This is the sensing panel of a touch-sensitive dome; six stand round it, so 18,000 a year. It is one clear electrode that must feel a fingertip through 2.8 mm of silicone and, over the middle of each flat, up to 0.75 mm of air under it, and light must pass.

Datum: dome's axis, table z 0, angles from the panel's middle. It sticks to a clear carrier made of flats, each 15° wide, centred at −15°, 0° and 15°. They curve only up and down, from radius 87 at z 48 inward to the crown. Foot no lower than z 45. At ±30° run LED tapes 10 mm wide; stay 5 mm off them. A separate film covers the crown to radius 20.

The lead's tag is crimped to a tail 3 mm wide that ends at radius 27, over a slot 5.3 mm wide. In some positions an 8 mm eye stem passes, at 9° to one side or the other, radius 74, z 123.5, rising 29° outward. One film must fit every position.

A flat sheet would crease on a dome, and every crease adds air that weakens the signal. So the film is cut into three gores, one for each flat, and each bends one way only. An 8 mm band at the foot joins them into one electrode, with a fold at each ridge; above it, 1 mm slits part them.

The sheet is PET, 0.2 mm thick, with a clear coat of conductive polymer and an adhesive back. Indium tin oxide won't do: it is brittle, and would crack at the folds and cut off the outer gores. It is cut flat by laser and set warm over a form, so it keeps its folds and doesn't peel.

The outer gores taper to stay at least 5 mm off the tapes and stop at radius 44. The middle one runs on to 34, then narrows to a 3 mm tongue that ends at 27 over the slot.

Two 10 mm holes, at 9° each way, clear the 8 mm stem by 1 mm. With both holes in every film, one pattern serves all six places.

CAD program (build123d, mm):

```python
"""Side touch film."""

import math
from build123d import *

FRONT = 270
LOBES = 6
STEP = 360 // LOBES
DOME_R = 90
FLANK_Z = 64  # the flank is upright to here
DOME_ARCS = [(133, 24), (79, 75)]  # radius of flank and shoulder, and the slope at which each ends; the crown closes them
SKIN = 2.8
EYE_BEARING, EYE_SLOPE = 51, 29  # each way from the front, and the slope of the skin there
EYE_SINK = 1.6  # an eye's rim beds so far into the skin
GORE = STEP // 4  # the angle that each spans
FILM_T, FILM_FOOT_Z, FILM_BAND, FILM_SLIT, FILM_TO_TAPE = 0.2, 48, 8, 1, 5  # a band at the foot joins the gores
FILM_HEAD_R, FILM_SIDE_R = 34, 44  # where the middle gore and the outer ones end
FILM_HOLE_D = 10  # an eye's stem passes either hole
TONGUE_L, TONGUE_W = 7, 3  # each film's tongue reaches over a slot in the carrier
CARRIER_DRAFT = 1.5
CARRIER_DEPTH = SKIN + FILM_T  # under the skin's outside: the films touch the skin along the ridges between its flats
PANEL_SHIFT = 0.75  # the middle of a flat lies so much further in
TAPE_W = 10


def polar(r, angle, z=0, across=0):
    return Vector(r, across, z).rotate(Axis.Z, angle)


def tan(angle):
    return math.tan(math.radians(angle))


def dome_arcs():
    """Centre, radius, first and last slope of the three tangent arcs of the dome's outline."""
    centre, last, start, arcs = Vector(0, FLANK_Z), DOME_R, 0, []
    for radius, end in DOME_ARCS:
        centre += polar(last - radius, start)
        arcs.append((centre, radius, start, end))
        last, start = radius, end
    crown = last + centre.X / math.cos(math.radians(start))
    return [*arcs, (centre + polar(last - crown, start), crown, start, 90)]


def dome_point(slope, depth=0):
    """(r, z) of the place where the dome has that slope, so far under its outside."""
    centre, radius = next((c, r) for c, r, _, end in dome_arcs() if slope <= end)
    return centre + polar(radius - depth, slope)


def meridian(depth, foot, lean=0, shift=0):
    """The dome's outline at that depth, from the height foot to the crown; its straight part leans in by lean, and shift moves it toward the axis."""
    knee, inward = dome_point(lean, depth), Vector(-shift, 0)
    edges = [Edge.make_line(Vector(knee.X + (knee.Y - foot) * tan(lean), foot) + inward, knee + inward)]
    for _, _, start, end in dome_arcs():
        slopes = (max(start, lean), (start + end) / 2, end)
        edges.append(Edge.make_three_point_arc(*(dome_point(s, depth) + inward for s in slopes)))
    return Wire(edges)


def dome_section(depth, foot, lean=0, shift=0):
    """Half the dome's section, inside that outline."""
    curve = meridian(depth, foot, lean, shift)
    with BuildSketch(Plane.XZ) as section:
        with BuildLine():
            add(curve)
            Polyline(curve @ 1, (-shift, foot), curve @ 0)
        make_face()
    return section


def band_section(depth, thickness, foot, head_r, shift=0):
    """A thin layer that lies on one of the carrier's outlines, from the height foot up to the radius head_r."""
    with BuildSketch(Plane.XZ) as section:
        add(dome_section(depth - thickness, foot, CARRIER_DRAFT, shift).sketch_local)
        add(dome_section(depth, foot - 1, CARRIER_DRAFT, shift).sketch_local, mode=Mode.SUBTRACT)
        with Locations((head_r, 0)):
            Rectangle(DOME_R, 2 * DOME_R, align=(Align.MIN, Align.MIN), mode=Mode.INTERSECT)
    return section.sketch


def flat_edge(r):
    """Half the width of one of the carrier's flats, where it lies at r from the axis."""
    return r * tan(GORE / 2)


def eye_place(side):
    """The middle of an eye's rim, with z out of the skin."""
    spot = dome_point(EYE_SLOPE, EYE_SINK)
    return Rot(0, 0, FRONT + side * EYE_BEARING) * Pos(spot.X, 0, spot.Y) * Rot(0, 90 - EYE_SLOPE, 0)


def gore_outer_edge(r):
    """How far an outer gore reaches from the middle of its flat, where that lies at r from the axis: it keeps FILM_TO_TAPE off the tape."""
    head = FILM_SIDE_R * tan(GORE) - (TAPE_W / 2 + FILM_TO_TAPE) / math.cos(math.radians(GORE))
    return head + (flat_edge(DOME_R) - FILM_SLIT / 2 - head) * (r - FILM_SIDE_R) / (DOME_R - FILM_SIDE_R)


def gore(*outline):
    """The film that lies on the flat at +x, within an outline seen from above."""
    with BuildPart() as strip:
        extrude(band_section(CARRIER_DEPTH, FILM_T, FILM_FOOT_Z, FILM_HEAD_R - TONGUE_L - 1, PANEL_SHIFT), amount=DOME_R / 2, both=True)
        with BuildSketch():
            Polygon(*outline, align=None)
        extrude(amount=2 * DOME_R, mode=Mode.INTERSECT)
    return strip.part


edge = [(FILM_HEAD_R - TONGUE_L, TONGUE_W / 2), (FILM_HEAD_R, TONGUE_W / 2), *((r, flat_edge(r)) for r in (FILM_HEAD_R, DOME_R))]
outer = gore(*((r, -flat_edge(r)) for r in (FILM_SIDE_R, DOME_R)), *((r, gore_outer_edge(r)) for r in (DOME_R, FILM_SIDE_R)))
with BuildPart() as film:
    add(outer, rotation=(0, 0, GORE))
    mirror(about=Plane.XZ)
    add(gore(*((r, -y) for r, y in edge), *edge[::-1]))
    with BuildSketch(Plane.XY.offset(FILM_FOOT_Z + FILM_BAND)):
        with PolarLocations(DOME_R / 2 + TONGUE_L, 2, -GORE / 2, GORE, endpoint=True):
            Rectangle(DOME_R, FILM_SLIT)
    extrude(amount=2 * DOME_R, mode=Mode.SUBTRACT)
    with Locations(*[Rot(0, 0, -FRONT - side * STEP) * eye_place(side) for side in (-1, 1)]):
        Cylinder(FILM_HOLE_D / 2, 4 * SKIN, mode=Mode.SUBTRACT)

result = film.part
```
